This arm carries a reception robot's left drive wheel and lets it follow the floor. Datum: robot centreline, axle line, floor; x outward, y rearward, z up.

- Pivot: 10 mm pin at y −100, z 96, in two 12 mm bushes with 1 mm flanges, between bracket faces at x 128.7 and 199.3.
- Hub motor: M16 axle with upright flats 12 apart, at y 0, z 70, from its shoulder at x 198 to x 176. Nut and lead are reached from inboard.
- Spring: 86 N, on a cup at x 164, y 0, z 124, held by an M5 screw.
- Lead clip: M4 at x 146, y 30.
- Chassis plate: top at z 74, open for the arm at x 140 to 220, y ±56. The arm must stop on it at 6° down and 8° up.

Motor torque peaks at 25.5 N m. Indoors. 200 a year.

The arm needs two pivot seats in line, a seat for the spring and a strong grip on the axle. A channel, laser cut and bent from 4 mm sheet, gives all three. It is 68 mm wide, which leaves 0.3 mm of play beyond each bush flange. The bush seats are reamed together after bending.

The axle hole has flats 12.2 mm apart. If the nut grips nothing, 25.5 N m over a 7 mm couple puts 3.6 kN on 21 mm² of each flat. That is 170 MPa on average and about 340 at the edge, so I take S355 rather than S235, zinc plated.

The web is tapped M5 for the spring's cup and M4 for the clip. The outer cheek reaches down to the axle through the chassis opening. The inner one ends at z 100 there, so a socket reaches the nut and the lead comes out. Sloped heels on the cheeks meet the plate at both ends of travel.

The part in CadQuery (millimetres):

```python
"""Swing arm left."""

import math
import cadquery as cq

SKIRT_Z = 70
CHASSIS_T = 4
FLOOR = SKIRT_Z + CHASSIS_T  # top of the chassis plate
WHEEL_D = 140
AXLE_D = 16
AXLE_FLATS = 12
SWING_T, SWING_X, SWING_TOP, SWING_WEB = 4, (130, 198), 124, (-150, 42)  # the y of its web's ends
PIVOT_Y, PIVOT_Z, PIVOT_D, SWING_RANGE = -100, 96, 10, (-6, 8)
CLIPS = {3: (3, 7, 6), 7: (4, 10, 10), 8: (4, 10, 10.5)}  # P-clips, by the bundle that they grip: screw, width, and from the screw to the bundle
HUB_LEAD_X = 156
HUB_CLIP_Y = 30


def sin(a):
    return math.sin(math.radians(a))


def cos(a):
    return math.cos(math.radians(a))


SIDES = (-1, 1)  # the robot's right, then its left

SWING_MID = sum(SWING_X) / 2
SPRINGS = [(side * SWING_MID, 0) for side in SIDES]


def heel(reach, angle):
    """The point of a cheek, so far behind the pivot, that lies on the chassis once the arm has swung by that angle."""
    return PIVOT_Y + reach, PIVOT_Z + (FLOOR - PIVOT_Z - reach * sin(angle)) / cos(angle)


SWING_THREADS = {5: SPRINGS[1:], 4: [(HUB_LEAD_X - CLIPS[7][2], HUB_CLIP_Y)]}

inner, outer = SWING_X
low, knee, axle, tail = PIVOT_Z - 12, SWING_TOP - 2 * SWING_T, WHEEL_D / 2, SWING_WEB[1]
nose = [(SWING_WEB[0], knee), heel(SWING_WEB[0] - PIVOT_Y, SWING_RANGE[1]), heel(-35, SWING_RANGE[1]), (PIVOT_Y - 28, low), (PIVOT_Y + 28, low)]
cheeks = ([heel(35, SWING_RANGE[0]), heel(78, SWING_RANGE[0]), (-12, 100), (tail, 100)],
          [(-55, low), (-22, axle - 20), (tail - 8, axle - 20), (tail, axle - 12)])

bend = 2 * SWING_T  # outside radius of the bent sheet
arm = (
    cq.Workplane("XZ", origin=(0, SWING_WEB[0], 0))
    .moveTo(outer, knee - 4)
    .lineTo(outer, knee)
    .tangentArcPoint((outer - bend, SWING_TOP), relative=False)
    .lineTo(inner + bend, SWING_TOP)
    .tangentArcPoint((inner, knee), relative=False)
    .lineTo(inner, knee - 4)
    .lineTo(inner + SWING_T, knee - 4)
    .lineTo(inner + SWING_T, knee)
    .tangentArcPoint((inner + bend, SWING_TOP - SWING_T), relative=False)
    .lineTo(outer - bend, SWING_TOP - SWING_T)
    .tangentArcPoint((outer - SWING_T, knee), relative=False)
    .lineTo(outer - SWING_T, knee - 4)
    .close()
    .extrude(SWING_WEB[0] - tail)
)

for x, cheek in zip((inner, outer - SWING_T), cheeks):
    arm = arm.union(
        cq.Workplane("YZ", origin=(x, 0, 0))
        .polyline([*nose, *cheek, (tail, knee)])
        .close()
        .extrude(SWING_T)
        .edges("|X")
        .filter(lambda e: -60 < e.Center().y < tail - 1)
        .fillet(8)
    )

flatted = cq.Sketch().circle(AXLE_D / 2 + 0.1).rect(AXLE_FLATS + 0.2, 20, mode="i")
arm = arm.cut(cq.Workplane("YZ", origin=(outer, 0, axle)).placeSketch(flatted).extrude(-SWING_T))
arm = arm.cut(
    cq.Workplane("YZ", origin=(outer, PIVOT_Y, PIVOT_Z)).circle((PIVOT_D + 2) / 2).extrude(inner - outer)
)
for d, points in SWING_THREADS.items():
    arm = arm.cut(
        cq.Workplane("XY", origin=(0, 0, SWING_TOP)).pushPoints(points).circle(d / 2).extrude(-SWING_T)
    )

result = arm
```
